This is the body of a microscope objective. It holds a column of lens cells in line with the nosepiece thread. Heights run forward from the nosepiece's face; 3,000 a year.

- Nosepiece: 26 mm x 36 TPI thread, entered 5 mm at most.
- Cells: 26.395 mm across, from 10.5 to 69, with 0.005 play and within 0.03 of the thread's axis. Three M1.4 x 2 set screws at height 58 push one 26.1 mm cell sideways.
- Behind them: an M18 x 0.5 ring, from 1 to 10.5, adjustable by 0.4 each way; and an M20 x 0.5 stop, from -4.8 to 0.2, which needs a seat.
- Front cap: M28.5 x 0.5, from 64, pressing on the column at 69 with 240 N. The ring and a graded shim in the column shift that height by up to 0.6 each way.
- Covers: both M31 x 0.5, meeting at 38.2. The rear one has a 29.1 mm bore up to a floor at 6, then 30.35; the front one's bore is 30.5.
- Hand torque: 0.6 N m. Tip collision: 200 N.

Everything locates on this piece, so thread, shoulder and cell bore are cut on one brass body. Free-cutting brass turns cleanly and runs well in a metal nosepiece.

It is turned from tube, cross-drilled, tapped and then honed to 26.4 mm. Two 26.7 mm reliefs, each 3 mm wide, let the hone run out at the bottom and keep the screw holes' burrs off the fitted bore. A short cone at the mouth leads the cells in.

The main wall is 1.95 mm. It thins to 0.7 mm at the cap thread's relief, where 240 N over 60 mm² gives 4 MPa.

The cap must clamp the cells at every setting, and the body ends at 68.7. With a 1.4 mm flange on the nose, the frontmost cell, the column's end can lie as low as 68.4; the cap then lands on the body and leaves the cells 0.3 mm loose. The body can't be shortened instead: at the highest setting only the rear 0.2 mm of that flange is still in the fitted bore. So I ask the nose's designer for a flange 0.4 mm thicker toward the front, 1.8 mm in all. It moves the column's end from 69 to 69.4 at the middle setting and keeps it at 68.8 or above, 0.1 mm clear of the body. I ask the front cover's designer for 0.8 mm more length, to clear the cap at its highest. The program's column has the thicker flange.

The rear is 29 mm across and steps up to 30.3 mm at height 6, where the rear cover's floor stops. A single M31 band, 14 mm long and centred on the seam, serves both covers. Behind the cells the bore narrows to 18 mm for the ring, and the rear face of that collar is the stop's seat.

The part in FreeCAD (millimetres):

```python
"""Cell sleeve. Heights count from the rear end of the mount thread, 5 mm behind the nosepiece's face."""

import math

import FreeCAD as App
import Part
from FreeCAD import Vector

MOUNT_D = 25.9
SHOULDER_Z = 5
EDGE, LEAD_IN = 0.2, 0.4  # broken edges; chamfers that start a thread
RELIEF_W = 1.5
RELIEF_OVER = 0.1
RELIEF_UNDER = 0.7
SEAM_Z = 43.2
FLOOR_Z = 11
MOUNT_CHAMFER = 0.6
MOUNT_RELIEF_D = 24.8
FLANGE_D = 29
TUBE_D, TUBE_TOP_Z = 30.3, 73.7
TUBE_BORE, BORE_Z, BORE_LEAD_W, BORE_LEAD_L = 26.4, 11.5, 0.1, 0.3  # honed, open to the front
BORE_RELIEF_D, BORE_RELIEF_W = 26.7, 3  # the hone runs out in one, the screw holes break into the other
BAND_D, BAND_L = 31, 14  # M31 x 0.5, centred on the seam
SPIGOT_D, SPIGOT_L = 28.5, 4.5  # M28.5 x 0.5 for the nose cap
SCREWS = 3
SCREW_D = 1.4
STOP_D, STOP_Z, STOP_L = 20, 0.2, 5  # M20 x 0.5
RING_D = 18
RING_L = 9.5
CAP_LIP_Z = 74.4  # at the middle setting; 73.8 at the lowest, which still clears the body's end
STACK = {"Nose": 1.8, "Shim": 0.5, "Singlet cell": 3.6, "Centring cell": 11, "First doublet cell": 8.5,
         "Second doublet cell": 7, "Spacer": 18, "Rear cell": 8.5, "Retaining ring": RING_L}  # lengths (the nose's flange only)
STACK_Z = {name: CAP_LIP_Z - sum(list(STACK.values())[:k + 1]) for k, name in enumerate(STACK)}
SCREW_Z = STACK_Z["Centring cell"] + STACK["Centring cell"] / 2
SCREW_ANGLES = [90 + k * 360 / SCREWS for k in range(SCREWS)]
BORE_RELIEFS_Z = [BORE_Z, SCREW_Z - BORE_RELIEF_W / 2]


def section(*corners):
    """The half section of a turned piece, from corners given as (diameter, height)."""
    points = [Vector(d / 2, 0, z) for d, z in corners]
    return Part.Face(Part.makePolygon(points + points[:1]))


relief, seat, spigot = SHOULDER_Z - RELIEF_W, STOP_Z + STOP_L, TUBE_TOP_Z - SPIGOT_L - RELIEF_W
low, high, ramp = SEAM_Z - BAND_L / 2, SEAM_Z + BAND_L / 2, (BAND_D - TUBE_D) / 2

corners = [
    # mount and its relief
    (MOUNT_D - 2 * MOUNT_CHAMFER, 0), (MOUNT_D, MOUNT_CHAMFER), (MOUNT_D, relief),
    (MOUNT_RELIEF_D, relief), (MOUNT_RELIEF_D, SHOULDER_Z),
    # flange
    (FLANGE_D - EDGE, SHOULDER_Z), (FLANGE_D, SHOULDER_Z + EDGE / 2), (FLANGE_D, FLOOR_Z),
    # tube and band
    (TUBE_D - EDGE, FLOOR_Z), (TUBE_D, FLOOR_Z + EDGE / 2),
    (TUBE_D, low), (BAND_D, low + ramp), (BAND_D, high - ramp), (TUBE_D, high),
    (TUBE_D, spigot - EDGE / 2), (TUBE_D - EDGE, spigot),
    # spigot and its relief
    (SPIGOT_D - RELIEF_UNDER, spigot), (SPIGOT_D - RELIEF_UNDER, spigot + RELIEF_W),
    (SPIGOT_D, spigot + RELIEF_W), (SPIGOT_D, TUBE_TOP_Z - LEAD_IN), (SPIGOT_D - 2 * LEAD_IN, TUBE_TOP_Z),
    # bore, from the front down
    (TUBE_BORE + 2 * BORE_LEAD_W, TUBE_TOP_Z), (TUBE_BORE, TUBE_TOP_Z - BORE_LEAD_L),
]
for z in reversed(BORE_RELIEFS_Z):
    corners += [(TUBE_BORE, z + BORE_RELIEF_W), (BORE_RELIEF_D, z + BORE_RELIEF_W), (BORE_RELIEF_D, z)]
    if z > BORE_Z:
        corners.append((TUBE_BORE, z))
corners += [
    (RING_D, BORE_Z), (RING_D, seat),
    # rear stop's thread
    (STOP_D + RELIEF_OVER, seat), (STOP_D + RELIEF_OVER, seat - RELIEF_W),
    (STOP_D, seat - RELIEF_W), (STOP_D, 0),
]
tube = section(*corners).revolve(Vector(0, 0, 0), Vector(0, 0, 1), 360)

holes = []
for angle in SCREW_ANGLES:
    outward = Vector(math.cos(math.radians(angle)), math.sin(math.radians(angle)), 0)
    holes.append(Part.makeCylinder(SCREW_D / 2, TUBE_D / 2, Vector(0, 0, SCREW_Z) + outward * (TUBE_D / 4), outward))

result = tube.cut(holes)
Part.show(result)
```
